- Job: tie the top of an upright cross axle to an upright pin beside it, so that a toy car's steering motor can't rock sideways in its frame.
- Heights are from the top of the frame rail. The axle, 4.7 mm across with 1.8 mm ribs, ends at 8.0. One pair of its ribs points at the pin.
- The pin stands 8 mm from the axle. Its shank is 4.7 mm, and its snap lip widens to 5.3 mm at 7.35.
- An electrical case lies over both at 8.2.
- The motor pushes the axle with up to 5.3 N along the line between the two, at a height of −3.9.
- A child fits it by hand, indoors. 50,000 a year.

The push acts about 10 mm below a link placed at the top of the pin, so the link must resist tilting as well as 5.3 N of pull: 5.3 × 10 = 53 N·mm. A round hole on the axle would let the axle lean and turn; a cross hole grips it.

I make a flat ABS beam 3.9 mm thick and 7.4 mm wide. The weakest section is at the pin hole, with a modulus near 3.6 mm³, so 15 MPa, which ABS carries easily. The top counterbore, 0.8 mm deep, receives the pin's lip, and the beam ends 0.2 mm under the case.

The pin hole is in the middle, with a cross hole 8 mm to each side. Only one cross hole is used, but the piece fits either way round and either way up, so a child can't get it wrong.

It is injection moulded, parted at mid height and fed between two holes.

The part in build123d (millimetres):

```python
"""Thin beam. The origin lies on the pin's axis at the beam's mid height, 6.05 above the top of the frame rail."""

import math
from functools import cache
from build123d import *

PITCH = 8
GAP = 0.1  # each piece ends this far inside its modules
BEAM_W, BEAM_T = 7.4, 7.8
HOLE_D, SINK_D, SINK_DEPTH = 4.9, 6.2, 0.8
AXLE_D = 4.7
AXLE_RIB = 1.8
AXLE_GRIP, AXLE_LAND, RIB_PLAY = 0.01, 4, 0.05  # a cross hole grips only the ribs' tips, with about 15 N; the brick system's moulds hold these faces to 0.005
LEAD_IN = 0.3  # chamfer at the mouth of each pin hole and cross hole
DRAFT = 0.6  # on the moulded walls
SLOPE = math.tan(math.radians(DRAFT))
HUB_D = 7.2
BUSH_T = 3.9


def outline(points, plane=Plane.XY):
    with BuildSketch(plane) as sketch:
        with BuildLine():
            Polyline(*points, close=True)
        make_face()
    return sketch.sketch


def rectangle(length, width, z, at=(0, 0), radius=0):
    with BuildSketch(Plane.XY.offset(z)) as sketch:
        with Locations(at):
            RectangleRounded(length, width, radius) if radius else Rectangle(length, width)
    return sketch.sketch


def turned(points):
    """A half section (radius, z) to revolve."""
    return outline(points, Plane.XZ)


def cross(across, rib, z=0):
    with BuildSketch(Plane.XY.offset(z)) as sketch:
        Rectangle(2 * across, rib)
        Rectangle(rib, 2 * across)
        Circle(across / 2, mode=Mode.INTERSECT)
    return sketch.sketch


@cache
def pin_hole(thickness=BEAM_T):
    land, top = thickness / 2 - SINK_DEPTH, thickness / 2 + GAP
    half = [(SINK_D / 2 + SLOPE, top), (SINK_D / 2 - SLOPE, land), (HOLE_D / 2 + LEAD_IN, land), (HOLE_D / 2 + land * SLOPE / 2, land - LEAD_IN)]
    with BuildPart() as hole:
        revolve(turned([(0, top), *half, (HOLE_D / 2 - land * SLOPE / 2, 0), *[(r, -z) for r, z in half[::-1]], (0, -top)]), Axis.Z)
    return hole.part


@cache
def axle_socket(depth, grip=AXLE_GRIP):
    """A cross hole from its floor at z = 0 to just past its flared mouth. Only the lands that grip the ribs' tips have no draft."""
    throat, r = depth - LEAD_IN, (AXLE_D - grip) / 2
    land = min(throat, AXLE_LAND)
    wide = r + (throat - land) * SLOPE
    section = lambda z, flare=0: cross(2 * (wide + flare), AXLE_RIB + RIB_PLAY + 2 * (throat * SLOPE + flare), z)
    with BuildPart() as hole:
        for size in ((HUB_D, AXLE_RIB + RIB_PLAY), (AXLE_RIB + RIB_PLAY, HUB_D)):
            extrude(rectangle(*size, 0), throat, taper=-DRAFT)
        revolve(turned([(0, 0), (r, 0), (r, land), *[(wide, throat)] * (throat > land), (0, throat)]), Axis.Z, mode=Mode.INTERSECT)
        loft([section(throat), section(depth + GAP, LEAD_IN + GAP)], ruled=True)
    return hole.part


@cache
def axle_hole(thickness=BEAM_T):
    """A cross hole about z = 0, flared at both ends."""
    with BuildPart() as hole:
        add([axle_socket(thickness / 2), FLIP * axle_socket(thickness / 2)])
    return hole.part


FLIP = Location((0, 0, 0), (180, 0, 0))

with BuildPart() as beam:
    with BuildSketch():
        SlotCenterToCenter(2 * PITCH, BEAM_W)
    extrude(amount=BUSH_T / 2, both=True, taper=DRAFT)
    add(pin_hole(BUSH_T), mode=Mode.SUBTRACT)
    with GridLocations(2 * PITCH, 0, 2, 1):
        add(axle_hole(BUSH_T), mode=Mode.SUBTRACT)

result = beam.part
```
